This is the wall that holds one side's gearmotor in a tracked carrier, and it also closes the inner side of the chain case. Take the gearbox's output axis as datum. The hull floor is 168 mm below it, a ledge's underside is 147 mm above, and the neighbouring walls begin 240 mm ahead and 240 mm behind.

The gearbox has a 110 mm spigot on the axis, 4 mm long, and four M10 threads 62 mm above and below it, at 62 mm to one end and 212 mm to the other. Brackets for two chain idlers are welded to the outer face. At peak the output gives 335 N m. At worst one chain takes it all and pulls 7.3 kN fore or aft, 88 mm outside the wall. The left and right gearmotors are the same unit, turned half round. Forty a year; chain oil and damp.

The chain's pull goes into the spigot hole, so I make the plate as thick as the spigot is long: 4 mm. The bearing stress is then 7,300 / (110 × 4) = 17 MPa. The four bolts take the torque and clamp the gearbox flat.

It is laser-cut from S355, 480 × 315 mm, to fill the space from floor to ledge, and is welded in along its edges. The spigot hole is 110.4 mm and the bolt holes are 11 mm, so the spigot centres the gearbox and the bolts don't fight it. The outline reaches equally far ahead of the axis and behind it. Turned half round, the same plate therefore serves the other side.

The hard load is tilting: 7.3 kN at 90 mm from the plate's middle is 0.66 kN m. The gearbox case, the idler brackets and the edge welds spread it, but I would strain-gauge the first plate before trusting 4 mm.

CAD program (build123d, mm):

```python
"""Drive plate."""

from build123d import *

TYRE_R = 375
BELT_T = 8
CLEAT_H = 25
AXLE_Z = TYRE_R + BELT_T + CLEAT_H
TUBE = 50
LIGHT_TUBE = 25
HULL_Y = 820
FLOOR_Z = 240
TOP_Z = 580
END_Y = HULL_Y - TUBE / 2
CROSS_Y = 265
BAY = END_Y - CROSS_Y - TUBE
DRIVE_T = 4
LEDGE_Z = TOP_Z - LIGHT_TUBE
CLEAR = {3: 3.4, 4: 4.5, 5: 5.5, 6: 6.6, 8: 9, 10: 11, 12: 13, 16: 17}  # ISO 273 clearance holes
SPIGOT_D = 110
MOTOR_Y = 150
GEARBOX_BOLTS = [(y, z) for y in (-62, MOTOR_Y + 62) for z in (-62, 62)]

with BuildPart() as plate:
    with BuildSketch():
        with Locations((0, (FLOOR_Z + LEDGE_Z) / 2 - AXLE_Z)):
            Rectangle(BAY, LEDGE_Z - FLOOR_Z)
        Circle(SPIGOT_D / 2 + 0.2, mode=Mode.SUBTRACT)
        with Locations(*GEARBOX_BOLTS):
            Circle(CLEAR[10] / 2, mode=Mode.SUBTRACT)
    extrude(amount=DRIVE_T)

result = plate.part
```
